Through this pin, two links push a clamp's arm down with 19.8 kN, half from each side. The arm is 9.8 mm thick with a 10 mm bore, in which the pin must not turn; the links, 5 mm thick and also bored 10 mm, lie either side with their inner faces 5 mm from the arm's mid-plane and swing 62° on the pin's ends. Handle legs close by, 10.7 mm from that mid-plane, leave no room for heads, clips or nuts, yet the pin must stay centred for 500,000 greased cycles. The clamp needs one, so 5,000 a year.

With no room for a head or clip, the pin has to retain itself by its diameters. The middle, 9.8 long, is ground to 10.03 and pressed into the arm. The ends are 9.94 and run in the links with 0.06 of play. Even if the press fit crept, the middle could not enter a link's bore of 10.

The length is 19.8, so each end stops 0.8 short of the handle's leg. Small chamfers lead it in.

Strength is settled by the ends. Shear is 9,900 / 77.6 = 128 MPa. Bending at the arm's face is 9,900 × 2.6 / 96.4 = 267 MPa, with the load at mid-link. A case-hardened 16MnCr5 pin has a tough core for that and a hard skin for the swinging links. It is turned from bar, hardened, then plunge ground to both diameters.

The part in build123d (millimetres):

```python
"""Link pin."""

from build123d import *

BORE = 10
PLAY, TIGHT = 0.06, 0.03  # running fit in the links and press fit in the arm, on diameter
PIVOT_L = 19.8  # overall length
LEAD = 0.6
BREAK = 0.3
SIDE_PLAY = 0.2  # of the arm between the links, both sides together
GAP = 10
WEB = GAP - SIDE_PLAY


def led_in(d, length, lead=LEAD, depth=BREAK):
    """A cylinder with a lead-in at each end."""
    with BuildPart() as rod:
        Cylinder(d / 2, length)
        side = rod.faces().filter_by(GeomType.CYLINDER)[0]
        chamfer(side.edges().filter_by(GeomType.CIRCLE), lead, depth, reference=side)
    return rod.part


d = BORE

with BuildPart() as rod:
    add(led_in(d - PLAY, PIVOT_L, BREAK))
    add(led_in(d + TIGHT, WEB, BREAK, (TIGHT + PLAY) / 2))

result = rod.part
```
